- Closes the outer side of a welded tube tower on a wheeled walking trainer, and hides the drive behind it.
- Datum: the middle of the tower's foot, at the top face of its sill. The tower is 236 mm wide and 985 mm high from there, with top corners of 62.5 mm radius. The sill reaches 30 mm below the datum.
- Eight M4 threads face outward, at ±105.5 mm across and 11, 322 and 632 mm up, and at ±90.9 mm across and 957.9 mm up. Their flat heads stand 0.8 mm proud of the tubes.
- The drive's turning end, 54 mm across, lies 5 mm to the rear of the middle and 877 mm up. With the cover on those heads, it ends 1.8 mm behind the sheet, and the fixed sensor head beside it 1.3 mm. The gearbox's fixed outer face lies 9.8 mm behind the sheet; round the turning end a fixed ring, 68 mm across, stands 2.5 mm out of that face.
- No load but hands and knocks. Users and helpers brush against the edges.
- Indoors, wiped with disinfectant. The machine has to stay light.
- 400 a year.

The cover carries nothing, so weight, edges and the drive close behind it decide it. In 3 mm aluminium 5052 it weighs about 1.9 kg; the same sheet in steel would weigh 5.5 kg. It is laser cut flat and needs no bends, since the eight screws hold it to a stiff frame.

The drive sets the thickness. Under a push the sheet first sinks 0.8 mm, from the raised heads onto the posts. Between these, 186 mm apart, a 1.2 mm sheet would give about 0.05 mm per newton, so some 10 N would then lay it on the sensor head, 1.3 mm behind, and some 20 N on the turning end, 1.8 mm behind. At 3 mm it gives about 0.05 / (3 / 1.2)³ = 0.0032 mm per newton. A hard push of 100 N sinks it 0.8 + 0.32 = 1.1 mm, short of both; at 2.5 mm it would sink 1.35 mm, onto the sensor head. Only beyond some 150 N does the 3 mm sheet touch the sensor head, which stands still, and beyond some 300 N the turning end. This costs 1.1 kg over a 1.2 mm sheet. The sheet thickens outward from the raised heads, so it takes no room from the drive.

The outline stays 2 mm inside the tower all round: 232 mm wide, 1,011 mm high, with top corners of 60.5 mm radius. No cut edge then stands out past the tubes, and small errors in the welded tower don't show as an overhang. It runs down over the sill, to 2 mm short of its lower edge.

The holes are 5 mm for M4 screws, which leaves 0.5 mm all round for the scatter of the threads. The plate lies on the raised heads, not on the tubes. Its edge is broken by 0.3 mm on both faces, so that one part fits either tower, and it is powder coated.

CAD program (FreeCAD, mm):

```python
"""Tower cover."""

import math
import FreeCAD as App
import Part
from FreeCAD import Vector

SIDES = (-1, 1)
TUBE_H = 30
POST_H = 25  # tower hoops and braces, 50 wide
COVER_T = 3  # stiff enough to stay off the drive under a push of 100 N
SILL_Z = 120
SILL_TOP = SILL_Z + TUBE_H / 2
TOWER_HALF, TOWER_TOP, HOOP_R = 118, 1120, 50
POST_X = TOWER_HALF - POST_H / 2
HOOP_H = TOWER_TOP - POST_H / 2 - SILL_TOP
COVER_INSET = 2
COVER_ROWS = (146, 457, 767)
COVER_SCREWS = [(s * POST_X, z - SILL_TOP) for z in COVER_ROWS for s in SIDES] + [(s * (POST_X - HOOP_R * (1 - math.sqrt(0.5))), HOOP_H - HOOP_R * (1 - math.sqrt(0.5))) for s in SIDES]


def upright_edges(shape, y):
    """The edges along z at the height y of the cover."""
    return [e for e in shape.Edges if e.BoundBox.ZLength > COVER_T / 2 and abs(e.CenterOfMass.y - y) < 0.01]


x, top, bottom = TOWER_HALF - COVER_INSET, TOWER_TOP - COVER_INSET - SILL_TOP, COVER_INSET - TUBE_H
r = HOOP_R + POST_H / 2 - COVER_INSET
cover = Part.makeBox(2 * x, top - bottom, COVER_T, Vector(-x, bottom, 0))
cover = cover.makeFillet(2, upright_edges(cover, bottom))
cover = cover.makeFillet(r, upright_edges(cover, top))
holes = [Part.makeCylinder(5 / 2, COVER_T + 2, Vector(hx, hy, -1)) for hx, hy in COVER_SCREWS]
cover = cover.cut(Part.makeCompound(holes))

result = cover
Part.show(result)
```
